Two semiconductor stacks in a power module share one anode terminal. I need the conductor that joins them, one per module, 10,000 a year. Positions in mm from the sink face's middle, x lengthwise.

- **Stacks:** at x ±16.5 it lies on pasted 32 mm ceramics, tops at z 10.5, under dry 28 mm molybdenum discs. Each is clamped with 6 kN and sends 350 W down, within 0.08 K/W in all.
- **Housing:** ribs at x 0 leave 19.4 mm of width. So does an open channel from x -44 outward, floor z 29.1, partly bedded in epoxy. Its two pegs, 2 mm wide at x -50.5, stand 15.2 mm apart.
- **Terminal:** M8 at x -60, top face z 32, nut below, lug and 18 mm washer above, 9 N·m.
- **Earthed clamp plate:** above z 29.5, reaching x -32.5.

Expect 500 A mean, 250 A from each stack, 8.5 kA for one 10 ms half cycle, and a dry cabinet.

Current runs along this part while heat crosses it, so thickness is a compromise. I use 2.5 mm copper, lapped to 2.4 mm in the stacks. Over a 28 mm disc that costs 0.0024 / (390 x 0.000616) = 0.010 K/W, and each further millimetre would add 0.004.

It is blanked, bent twice, then lapped, because the dry joints need flat, parallel faces, and nickel plated. Round 28 mm areas back the molybdenum discs fully.

The 19 mm bar fits the ribs and channel with 0.2 mm a side, and its pad supports the full washer. Notches round the pegs stop the pad sliding lengthwise. They leave 14.6 x 2.5 = 36.5 mm², or 13.7 A/mm² at 500 A. A fault of 8,500² x 0.01 / 2 = 361,000 A²s warms that section by less than 2 K.

The riser stands at least 7 mm from the earthed plate. The pad clears the channel floor by 0.4 mm, for scatter in the bends.

The model, in FreeCAD:

```python
"""Link: lies under both anodes, rises, and ends as the terminal's pad in the housing's channel.
Here z 0 is its underside before lapping, 10.45 above the sink face; x and y are the brief's."""

import FreeCAD as App
import Part
from FreeCAD import Vector

WIDTH = 50
BASE_T = 8
PEDESTAL_H = 1.5
STACK_X = 16.5
CERAMIC_T = 1
LAP = 0.05
ANODE_D = 28
COPPER_T, BEND_R, BOLT_HOLE = 2.5, 2, 9
PAD_X, PAD_Z, PAD_W, NOTCH_X, NOTCH_W, NOTCH_DEPTH = -60, 32, 19, -50.5, 2.6, 2.2
LINK_RISER_X = -42
NOSE_X = -69.5
CERAMIC_Z = BASE_T + PEDESTAL_H
LINK_Z = CERAMIC_Z + CERAMIC_T - LAP
PAD_RISE = PAD_Z - COPPER_T - LINK_Z
LINK_BEND_X = LINK_RISER_X + COPPER_T + BEND_R
STACKS = [(-STACK_X, 0), (STACK_X, 0)]
NOTCHES = [(NOTCH_X, -PAD_W / 2), (NOTCH_X, PAD_W / 2)]


def make_bar(outline, inner, outer, width):
    """Copper bar with the given side outline, bent at its inner and outer corners."""
    points = [Vector(x, -width / 2, z) for x, z in outline]
    bar = Part.Face(Part.makePolygon(points + points[:1])).extrude(Vector(0, width, 0))
    for corners, radius in ((inner, BEND_R), (outer, BEND_R + COPPER_T)):
        edges = [e for e in bar.Edges
                 if any(e.CenterOfMass.distanceToPoint(Vector(x, 0, z)) < 0.001 for x, z in corners)]
        bar = bar.makeFillet(radius, edges)
    return bar


def link_plan():
    # The link's lower part, flat under both anodes, up to its first bend
    plan = Part.makeBox(STACK_X - LINK_BEND_X, PAD_W, COPPER_T, Vector(LINK_BEND_X, -PAD_W / 2, 0))
    discs = [Part.makeCylinder(ANODE_D / 2, COPPER_T, Vector(x, y, 0)) for x, y in STACKS]
    plan = plan.multiFuse(discs).removeSplitter()
    necks = [e for e in plan.Edges
             if e.BoundBox.ZLength > COPPER_T - 0.01
             and e.BoundBox.XLength < 0.01 and e.BoundBox.YLength < 0.01
             and e.CenterOfMass.x > LINK_BEND_X + 1 and abs(e.CenterOfMass.y) > 1]
    return plan.makeFillet(BEND_R, necks)


def make_slot(x, y, z):
    r = NOTCH_W / 2
    s = NOTCH_DEPTH - r
    a, b = Vector(x + r, y - s, z), Vector(x + r, y + s, z)
    c, d = Vector(x - r, y + s, z), Vector(x - r, y - s, z)
    wire = Part.Wire([
        Part.LineSegment(a, b).toShape(),
        Part.Arc(b, Vector(x, y + NOTCH_DEPTH, z), c).toShape(),
        Part.LineSegment(c, d).toShape(),
        Part.Arc(d, Vector(x, y - NOTCH_DEPTH, z), a).toShape(),
    ])
    return Part.Face(wire).extrude(Vector(0, 0, COPPER_T + 2))


def pad_plan():
    """The link's pad, from its second bend."""
    plan = Part.makeBox(LINK_RISER_X - BEND_R - NOSE_X, PAD_W, COPPER_T,
                        Vector(NOSE_X, -PAD_W / 2, PAD_RISE))
    for x, y in NOTCHES:
        plan = plan.cut(make_slot(x, y, PAD_RISE - 1))
    return plan.cut(Part.makeCylinder(BOLT_HOLE / 2, COPPER_T + 2, Vector(PAD_X, 0, PAD_RISE - 1)))


riser, pad = LINK_RISER_X, PAD_RISE
start, end = LINK_BEND_X + 1, LINK_RISER_X - BEND_R - 1
bar = make_bar(
    [
        (start, 0), (riser, 0), (riser, pad), (end, pad),
        (end, pad + COPPER_T), (riser + COPPER_T, pad + COPPER_T),
        (riser + COPPER_T, COPPER_T), (start, COPPER_T),
    ],
    [(riser + COPPER_T, COPPER_T), (riser, pad)],
    [(riser, 0), (riser + COPPER_T, pad + COPPER_T)],
    PAD_W,
)
link = link_plan().multiFuse([bar, pad_plan()]).removeSplitter()

# Both faces are lapped flat and parallel through both stacks after bending
link = link.cut(Part.makeBox(120, WIDTH, COPPER_T, Vector(-80, -WIDTH / 2, LAP - COPPER_T)))
link = link.cut(Part.makeBox(4 * STACK_X, WIDTH, COPPER_T,
                             Vector(-2 * STACK_X, -WIDTH / 2, COPPER_T - LAP)))

result = link.removeSplitter()
Part.show(result)
```
